- Turning housing of a sealed hub-motor wheel: it joins tyre, magnets and outboard bearing, and closes the outboard side.
- Datum: the tyre's middle plane, plus toward the leg.
- Steel magnet ring, Ø111.09 × 22, from -11 to +11, holding magnets of Ø101 bore, which turn round a standing Ø100 core.
- Cover: seats at +17.5, Ø110.95 spigot reaching in to +11.3, eight M3 screws on Ø117, O-ring on the spigot.
- Bearing Ø32 × 7 from -18 to -11, with a Ø35 × 1.5 flange at its outboard end. An end cap with a Ø35.95 spigot and O-ring presses on that flange; four M2.5 screws on Ø43.
- Standing windings reach -16 between radii 30 and 48.
- Rubber tyre, Ø160 × 46, bonded on.
- Loads: 13 N m; 1,000 N radially and 300 N sideways at the tread; 1.3 kN at the bearing. It may warm to 90 °C. IP67.
- 1,000 a year.

The magnets run 0.5 mm from the stator, so bearing seat, ring bore and tyre seat must be concentric. I turn all three in one chucking from 6061-T6 bar, then mill and anodise.

One Ø111 bore takes both the steel ring, against a ledge at -11, and the cover's spigot. The ring's 0.09 mm of shrink is nearly gone at 90 °C, so that joint is bonded as well.

The drum is 6.5 mm thick, which holds the M3 threads outside the O-ring. Between the screws, eight grooves 3.5 mm deep let the tyre key in, and 3 mm of wall remains. A lip 2.5 mm high holds the tyre sideways.

The outboard wall is 5.5 mm thick, with eight pockets 3.5 mm deep that save about 55 g. Four lugs on the bearing's boss give the M2.5 holes depth while they stay blind. Both O-ring mouths are flared so that the rings enter uncut.

CAD program (CadQuery, mm):

```python
"""Shell."""

from math import cos, radians, sin, tan
import cadquery as cq

BEARING_FIT = 0.01  # turning outer rings in M7 seats; bonded too, as the seats grow when warm
EDGE_BREAK = 0.3
TYRE_W = 46
RIM_D = 129
RIM_BEVEL = 1
FACE_Z = TYRE_W / 2
WALL_Z = 17.5  # inner side of both walls
POCKETS = 8
POCKET_IN_R = 28
POCKET_OUT_R = 57.7
POCKET_IN_CORNER = 8
POCKET_OUT_CORNER = 10
POCKET_BEVEL = 1.6
POCKET_BLEND = 0.76
POCKET_DEPTH = 3.5
RIB_W = 8
SCREW_PCD = 117
SCREW_TAP_DEPTH = 7.5
SCREW_DRILL_DEPTH = 10
MAGNET_L = 22
RING_D = 111
RING_L = MAGNET_L
SMALL_BEARING = (20, 32, 7)  # F6804
BEARING_FLANGE = (35, 1.5)  # F6804
SMALL_BEARING_Z = -RING_L / 2 - SMALL_BEARING[2]
FLANGE_SEAT_Z = SMALL_BEARING_Z + BEARING_FLANGE[1]
ORING_LEAD = (0.5, 0.85)  # the bores' mouths are wider than the O-rings
SEAT_D = 124
KEY_FLOOR_R = 58.5
KEY_CUT_R = 6.5
KEY_ANGLE = 20
LEDGE_D = 103  # rotor ring and magnets stop on it
SHELL_BOSS_D = 41
SHELL_LUG_R = 3.5
MILL_CORNER = 5
CAP_BORE = 36
CAP_SCREWS = 4
CAP_PCD = 43
CAP_TAP_DEPTH = 7
CAP_DRILL_DEPTH = 9


def polar(r, angle):
    return r * cos(radians(angle)), r * sin(radians(angle))


def half_section(points):
    """A closed outline of (radius, z), to be revolved."""
    return cq.Workplane("XZ").polyline(points).close()


def tapped_hole(d, pitch, tap_depth, drill_depth):
    """What drill, countersink and tap take out, from z = 0 down."""
    core = (d - pitch) / 2
    return half_section([(0, 0), (d / 2 + 0.2, 0), (d / 2, -0.2), (d / 2, -tap_depth), (core, -tap_depth), (core, -drill_depth + core * tan(radians(20))), (0, -drill_depth)]).revolve()


def petal():
    """One pocket of a side face, about +x."""
    half = 180 / POCKETS
    apex = RIB_W / 2 / sin(radians(half))
    x, y = polar(RIM_D, half)
    return (
        cq.Sketch()
        .circle(POCKET_OUT_R)
        .circle(POCKET_IN_R, mode="s")
        .polygon([(apex, 0), (apex + x, -y), (apex + x, y), (apex, 0)], mode="i")
        .clean()
        .reset()
        .vertices("<X")
        .fillet(POCKET_IN_CORNER)
        .reset()
        .vertices("<Y or >Y")
        .fillet(POCKET_OUT_CORNER)
        .reset()
    )


def side_plate():
    """The wall that cover and shell have alike: rim and bevelled pockets."""
    rim = RIM_D / 2
    pocket = (
        cq.Workplane("XY", origin=(0, 0, FACE_Z - POCKET_DEPTH))
        .placeSketch(petal())
        .extrude(POCKET_DEPTH)
        .faces("<Z")
        .edges()
        .fillet(POCKET_BLEND)
    )
    plate = (
        half_section([(0, WALL_Z), (rim, WALL_Z), (rim, FACE_Z - RIM_BEVEL), (rim - RIM_BEVEL, FACE_Z), (0, FACE_Z)])
        .revolve()
        .cut(cq.Workplane("XY").polarArray(0, 180 / POCKETS, 360, POCKETS).eachpoint(pocket.val()))
    )
    mouths = [e for w in plate.faces(">Z").val().innerWires() for e in w.Edges()]
    return plate.newObject(mouths).chamfer(POCKET_BEVEL)


def key_groove():
    """One of the grooves that drive the tyre, about +x."""
    half = KEY_ANGLE / 2
    outer = KEY_FLOOR_R + 2 * KEY_CUT_R
    return (
        cq.Workplane("XY")
        .moveTo(*polar(KEY_FLOOR_R, -half))
        .threePointArc((KEY_FLOOR_R, 0), polar(KEY_FLOOR_R, half))
        .tangentArcPoint(polar(outer, half), relative=False)
        .threePointArc((outer, 0), polar(outer, -half))
        .tangentArcPoint(polar(KEY_FLOOR_R, -half), relative=False)
        .close()
        .extrude(WALL_Z, both=True)
    )


def bearing_boss():
    """The small bearing's boss, with a lug for each of the end cap's screws, in plan."""
    return (
        cq.Sketch()
        .circle(SHELL_BOSS_D / 2)
        .parray(CAP_PCD / 2, 0, 360, CAP_SCREWS)
        .circle(SHELL_LUG_R)
        .clean()
        .reset()
        .vertices()
        .filter(lambda v: abs(v.Center().Length - SHELL_BOSS_D / 2) < 0.01)
        .fillet(MILL_CORNER)
        .reset()
    )


seat, bore, ledge_z, bearing = SEAT_D / 2, RING_D / 2, -RING_L / 2, (SMALL_BEARING[1] - BEARING_FIT) / 2

# Drum: tyre seat outside; inside, one H7 bore for the rotor ring and the cover's spigot
drum = (
    half_section([(LEDGE_D / 2, -WALL_Z), (seat, -WALL_Z), (seat, WALL_Z), (bore + ORING_LEAD[0], WALL_Z), (bore, WALL_Z - ORING_LEAD[1]),
                  (bore, ledge_z), (LEDGE_D / 2, ledge_z)])
    .revolve()
    .cut(cq.Workplane("XY").polarArray(0, 180 / POCKETS, 360, POCKETS).eachpoint(key_groove().val()))
)
boss = cq.Workplane("XY", origin=(0, 0, -WALL_Z)).placeSketch(bearing_boss()).extrude(WALL_Z + ledge_z)
shell = side_plate().mirror("XY").union(drum).union(boss)

# Seat of the F6804 bearing (M7) and of its flange, in the end cap's bore (H7)
shell = shell.cut(
    half_section([(0, ledge_z), (bearing + EDGE_BREAK, ledge_z), (bearing, ledge_z - EDGE_BREAK), (bearing, FLANGE_SEAT_Z + EDGE_BREAK), (bearing + EDGE_BREAK, FLANGE_SEAT_Z),
                  (CAP_BORE / 2, FLANGE_SEAT_Z), (CAP_BORE / 2, -FACE_Z + ORING_LEAD[1]), (CAP_BORE / 2 + ORING_LEAD[0], -FACE_Z), (0, -FACE_Z)])
    .revolve()
)

screw_hole = tapped_hole(3, 0.5, SCREW_TAP_DEPTH, SCREW_DRILL_DEPTH).translate((0, 0, WALL_Z))
shell = shell.cut(cq.Workplane("XY").polarArray(SCREW_PCD / 2, 0, 360, POCKETS).eachpoint(screw_hole.val()))

cap_hole = tapped_hole(2.5, 0.45, CAP_TAP_DEPTH, CAP_DRILL_DEPTH).rotate((0, 0, 0), (1, 0, 0), 180).translate((0, 0, -FACE_Z))
shell = shell.cut(cq.Workplane("XY").polarArray(CAP_PCD / 2, 0, 360, CAP_SCREWS).eachpoint(cap_hole.val()))

result = shell
```
